This box holds a refrigerator's mains controls. Datum: the centre of the stand's top, x along it, y towards the user, z up. The stand is 254 mm long and 120 mm deep. A separate lid will be drawn to close whatever sides you leave open.

- User's side: thermostat (cut-out 71 × 29 mm, 60 mm deep), switch (19.2 × 12.9 mm) and M12 fuse holder. They show through a window 180 × 50 mm, centred at x = 0, z = 70.
- Rear: four M16 cable glands, a grommet for a 16 mm hole and an M4 earth stud.
- Floor: a terminal block on M4 screws at x = −52 and 12, and M5 fixing screws at x = ±80, all at y = −25. The block is 24 mm deep and 18 mm high.

230 V inside, so the metal must be earthed. The bay is warm and can be damp. An electrician wires it on the bench. 80 a year.

The electrician needs to get at the terminals from above and from the ends, so the box is a U: a floor, a front and a back. The lid closes the rest. Two folds in 1 mm galvanised steel make it, with no welding and no paint, and the bare metal gives the earth stud good contact.

It is 200 mm long, 120 mm deep and 100 mm high. The thermostat reaches 60 mm in from the front, to the middle of the box. The terminal block begins 13 mm behind that, with the glands' nuts at the back.

On the front, fuse, switch and thermostat sit in a row at x = −66, −28 and 42, all 70 mm up, inside the window. On the back, three glands, the grommet and the earth stud are 35 mm up, and the fourth gland is 70 mm up, where there is room for its nut.

All openings are laser cut before folding.

CAD program (FreeCAD, mm):

```python
"""Control box."""

import FreeCAD as App
import Part
from FreeCAD import Vector

SKIN = 1
BOX_W = 200
BOX_D = 120
BOX_H = 100
CONTROL_Z = 70
FUSE_X, SWITCH_X, THERMOSTAT_X = -66, -28, 42
OUTLET_X, EARTH_X, BACK_Z, GLAND_HOLE = -48, -78, 35, 16.2
GLANDS = [(72, BACK_Z), (30, BACK_Z), (-12, BACK_Z), (-30, CONTROL_Z)]  # of the cord, and of the cables to compressor, fan and cooler
OUTLET_D = 10
THERMOSTAT_CUT = (71, 29)
SWITCH_CUT = (19.2, 12.9)
BLOCK_AT = (-20, -25)
BLOCK_PITCH = 64
BOX_PITCH = 160
CLEAR = {4: 4.5, 5: 5.5, 6: 6.6, 8: 9}
SIDES = (-1, 1)
BOX_HOLES = [(i * BOX_PITCH / 2, BLOCK_AT[1]) for i in SIDES]
BLOCK_HOLES = [(BLOCK_AT[0] + i * BLOCK_PITCH / 2, BLOCK_AT[1]) for i in SIDES]


def rounded_box(depth, z, radius):
    """Box on height z, with its two long bottom edges rounded."""
    box = Part.makeBox(BOX_W, depth, BOX_H, Vector(-BOX_W / 2, -depth / 2, z))
    edges = [
        e for e in box.Edges
        if e.BoundBox.XLength > BOX_W / 2 and e.CenterOfMass.z < z + BOX_H / 2
    ]
    return box.makeFillet(radius, edges)


# A sheet folded to a U that is open toward +z
cavity = rounded_box(BOX_D - 2 * SKIN, SKIN, SKIN)
part = rounded_box(BOX_D, 0, 2 * SKIN).cut(cavity)

face = BOX_D / 2
back = -BOX_D / 2

for y, d, places in (
    (back, GLAND_HOLE, GLANDS),
    (face, 12.2, [(FUSE_X, CONTROL_Z)]),
    (back, OUTLET_D + 6, [(OUTLET_X, BACK_Z)]),
    (back, 4, [(EARTH_X, BACK_Z)]),
):
    for x, z in places:
        part = part.cut(Part.makeCylinder(d / 2, 4 * SKIN, Vector(x, y - 2 * SKIN, z), Vector(0, 1, 0)))

for d, places in ((CLEAR[5], BOX_HOLES), (CLEAR[4], BLOCK_HOLES)):
    for x, y in places:
        part = part.cut(Part.makeCylinder(d / 2, 4 * SKIN, Vector(x, y, -2 * SKIN)))

for x, (w, h) in ((SWITCH_X, SWITCH_CUT), (THERMOSTAT_X, THERMOSTAT_CUT)):
    corner = Vector(x - w / 2, face - 2 * SKIN, CONTROL_Z - h / 2)
    part = part.cut(Part.makeBox(w, 4 * SKIN, h, corner))

result = part
Part.show(result)
```
